The whole incubator stands on this floor plate. Measure x to the right from its centre line, y back from the front frame's rear face and z up from the plate's underside.

- Levelling feet with M10 studs: x ±296, y 38.5 and 588.5.
- Front frame screws, at z 10: M5 at x ±160, M3 at x ±312. The frame's side flanges are 675 mm apart inside; hinge leaves behind it start at z 20.
- Hood screws, M4 from below: x ±327, y 108.5, 318.5 and 528.5.
- Bulkhead and connector strip slide in from behind along the upper face. Their M4 threads lie at y 571.5 (x 0, ±230) and y 614.5 (x 0, ±210). The strip's inner face is at y 625.5.
- Door cable clips: x 170, y 38.5 and 78.5.

Loaded, the cabinet weighs 128 kg. On an uneven bench two diagonal feet carry it, 625 N each. It lives in room air. We need 1,500 a year.

This plate has to join four neighbours and pass up to 625 N into one foot. It is laser-cut and bent from 1.5 mm DC01, then powder-coated against rust.

At 672 × 625 mm it leaves 1.5 mm beside each frame flange and 0.5 mm in front of the connector strip. Upturned flanges stiffen the front and both sides. They are 18 mm high, which keeps them 2 mm below the hinge leaves. The rear edge stays flat, because a flange there would stop the bulkhead and strip from sliding in. The front corners are left open, so each flange folds freely.

The feet screw into M10 weld nuts, whose collars sit in 12.5 mm holes. Self-clinching nuts take the frame and hood screws, so nobody has to hold a nut inside the cabinet. The bulkhead and strip have their own threads, so they need only 4.8 mm clearance holes.

CAD program (FreeCAD, mm):

```python
"""Base.

The solid's origin is the middle of its underside, 312.5 behind the front frame's rear face.
The places listed below are the cabinet's: y from the front frame's front face, z from the bench.
"""

import FreeCAD as App
import Part
from FreeCAD import Vector

WIDTH, BACK, FOOT_H = 680, 628, 24
THIN, THICK = 1, 1.5  # sheet gauges
FLOOR = FOOT_H + THIN + THICK
FOOT_X = 296
FOOT_YS = (40, 590)
DOME_X, DOME_Z = 160, 35
CORNER_X = 312
CLEAR = 4.8  # for M4
CLINCH = {3: 4.2, 4: 5.4, 5: 6.4}  # self-clinching nuts by thread: shank
ROOM_BACK = 499
AIR_GAP = 20
MAT = 40
JACKET_Y = ROOM_BACK + AIR_GAP + 2 * THIN
BULKHEAD_Y = JACKET_Y + MAT
BASE_AT = Vector(0, BACK / 2, FLOOR - THICK)
FEET = [Vector(x, y, FLOOR) for x in (-FOOT_X, FOOT_X) for y in FOOT_YS]
DOME_SCREWS = [Vector(x, 0, DOME_Z) for x in (-DOME_X, DOME_X)]
HOOD_SCREWS = [Vector(x, y, FOOT_H) for x in (-327, 327) for y in (110, 320, 530)]
BULKHEAD_SCREWS = [Vector(x, BULKHEAD_Y + 12, FLOOR - THICK) for x in (-230, 0, 230)]
STRIP_SCREWS = [Vector(x, BACK - 12, FLOOR - THICK) for x in (-210, 0, 210)]
CORNER_SCREWS = [Vector(x, 0, DOME_Z) for x in (-CORNER_X, CORNER_X)]
CLIP_STUDS = [Vector(170, y, FLOOR - THICK) for y in (40, 80)]
UP, REAR = Vector(0, 0, 1), Vector(0, 1, 0)


def pierce(origin, places, d, axis=UP, reach=5):
    """Holes in the piece that stands at origin."""
    return [Part.makeCylinder(d / 2, 2 * reach, p - origin - axis * reach, axis) for p in places]


def bend(sheet, t, at_bend):
    """Round the folds of a sheet on z = 0, with an inside radius of one thickness."""
    for z, radius in ((0, 2 * t), (t, t)):
        edges = [e for e in sheet.Edges if abs(e.CenterOfMass.z - z) < 0.01 and at_bend(e.CenterOfMass)]
        sheet = sheet.makeFillet(radius, edges)
    return sheet


w, h, flange = WIDTH - 8, BACK - 2 * THICK, 18
relief = 3 * THICK  # corner reliefs

# Floor with the left and right flanges
sides = Part.makeBox(w, h - relief, flange, Vector(-w / 2, -h / 2 + relief, 0))
sides = sides.cut(Part.makeBox(w - 2 * THICK, 2 * h, flange, Vector(-w / 2 + THICK, -h, THICK)))
sides = bend(sides, THICK, lambda c: abs(c.x) > w / 2 - THICK - 0.01)

# Floor with the front flange
front = Part.makeBox(w - 2 * relief, h, flange, Vector(-w / 2 + relief, -h / 2, 0))
front = front.cut(Part.makeBox(w, 2 * h, flange, Vector(-w / 2, -h / 2 + THICK, THICK)))
front = bend(front, THICK, lambda c: c.y < -h / 2 + THICK + 0.01)

part = sides.fuse(front).removeSplitter()

holes = pierce(BASE_AT, CORNER_SCREWS, CLINCH[3], REAR)
holes += pierce(BASE_AT, HOOD_SCREWS, CLINCH[4])
holes += pierce(BASE_AT, DOME_SCREWS, CLINCH[5], REAR)
holes += pierce(BASE_AT, BULKHEAD_SCREWS + STRIP_SCREWS, CLEAR)
holes += pierce(BASE_AT, CLIP_STUDS, 4)
holes += pierce(BASE_AT, FEET, 12.5)  # for the collar of a DIN 929 M10 nut

result = part.cut(holes)
Part.show(result)
```
